Design the short link that pulls a robot finger closed. It joins a sliding rod to a crank on the finger, and works both ways.

Take the rod's pin as the datum. The crank's pin is parallel to it, 7 mm away. Both are hardened pins of 2.02 mm. The rod is 3 mm thick, its end is rounded to 2.3 mm about the pin, and its own hole runs free on the pin. The crank's pin is fixed at both ends in a fork 6.4 mm wide, and your link must turn on it.

In a stroke the link swings from 9° on one side of the rod's line to 21° on the other. The worst load is 300 N along the link, standing still. Joints are greased, in dry rooms. Quantity: 2,000 a year.

One end must hold its pin and the other must turn on one, under 300 N. Free-cutting brass mills cleanly and runs well on hardened steel, so the far eye needs no bush.

The link is 6.2 mm wide, 0.1 mm clear of the crank's fork on each side. Its near end is slotted 3.1 mm wide for the 3 mm rod. The slot goes 2.6 mm past the pin, so the rod's 2.3 mm end can swing. The near hole is 2.00 mm and grips the pin; the far one is 2.05 mm and runs.

Both ends have a radius of 2.2 mm. The weakest section is the two fork cheeks at the pin: 300 N / (2 × 1.55 × 2.4 mm) = 40 MPa, which brass bears easily. The far head tapers by 30° a side, and a 1.2 mm cross hole, 7 mm from the near pin, opens into the far bore and oils its pin. Between the eyes, at 4.3 mm, it would miss that bore by 1.1 mm and feed nothing. It enters at the bore's sides, where the pin doesn't press, and the eye still bears the load: 300 N / (2 × 1.175 × 5.0 mm) = 26 MPa.

CAD program (FreeCAD, mm):

```python
"""Root link. A fork on the sliding rod, whose pin is at the origin; its tapered head pulls the pin at LINK_L along X."""

import math
import FreeCAD as App
import Part
from FreeCAD import Vector

PIN, PIN_RUN = 2, 2.05  # the reamed holes that hold a pivot pin and that run on it; the pin is 2.02
LEAD_IN = 0.3
LINK_L, LINK_R, LINK_W, LINK_TAPER, LINK_SLOT, LINK_SLOT_L, OIL_HOLE, OIL_HOLE_AT = 7, 2.2, 6.2, 30, 3.1, 2.6, 1.2, 7


def through(d, length, lead=LEAD_IN):
    """A hole down from z = 0, with a lead-in."""
    hole = Part.makeCylinder(d / 2, length, Vector(0, 0, -length))
    return hole.fuse(Part.makeCone(d / 2, d / 2 + lead, lead, Vector(0, 0, -lead)))


w = LINK_W / 2
end_x = 2 * LINK_R * math.cos(math.radians(LINK_TAPER))
end_z = 2 * LINK_R * math.sin(math.radians(LINK_TAPER))

belt = Part.Wire([
    Part.LineSegment(Vector(0, -LINK_R, -LINK_W), Vector(LINK_L, -LINK_R, -LINK_W)).toShape(),
    Part.Arc(Vector(LINK_L, -LINK_R, -LINK_W), Vector(LINK_L + LINK_R, 0, -LINK_W), Vector(LINK_L, LINK_R, -LINK_W)).toShape(),
    Part.LineSegment(Vector(LINK_L, LINK_R, -LINK_W), Vector(0, LINK_R, -LINK_W)).toShape(),
    Part.Arc(Vector(0, LINK_R, -LINK_W), Vector(-LINK_R, 0, -LINK_W), Vector(0, -LINK_R, -LINK_W)).toShape(),
])
part = Part.Face(belt).extrude(Vector(0, 0, 2 * LINK_W))

y = -2 * LINK_R
plan = Part.makePolygon([
    Vector(-2 * LINK_R, y, -w),
    Vector(LINK_L, y, -w),
    Vector(LINK_L + end_x, y, -w + end_z),
    Vector(LINK_L + end_x, y, w - end_z),
    Vector(LINK_L, y, w),
    Vector(-2 * LINK_R, y, w),
    Vector(-2 * LINK_R, y, -w),
])
part = part.common(Part.Face(plan).extrude(Vector(0, 4 * LINK_R, 0)))

part = part.cut(Part.makeBox(2 * LINK_R + LINK_SLOT_L, 4 * LINK_R, LINK_SLOT, Vector(-2 * LINK_R, -2 * LINK_R, -LINK_SLOT / 2)))
for x, d in ((0, PIN), (LINK_L, PIN_RUN)):
    part = part.cut(through(d, LINK_W).translated(Vector(x, 0, w)))
part = part.cut(Part.makeCylinder(OIL_HOLE / 2, 4 * LINK_R, Vector(OIL_HOLE_AT, -2 * LINK_R, 0), Vector(0, 1, 0)))

result = part.removeSplitter()
Part.show(result)
```
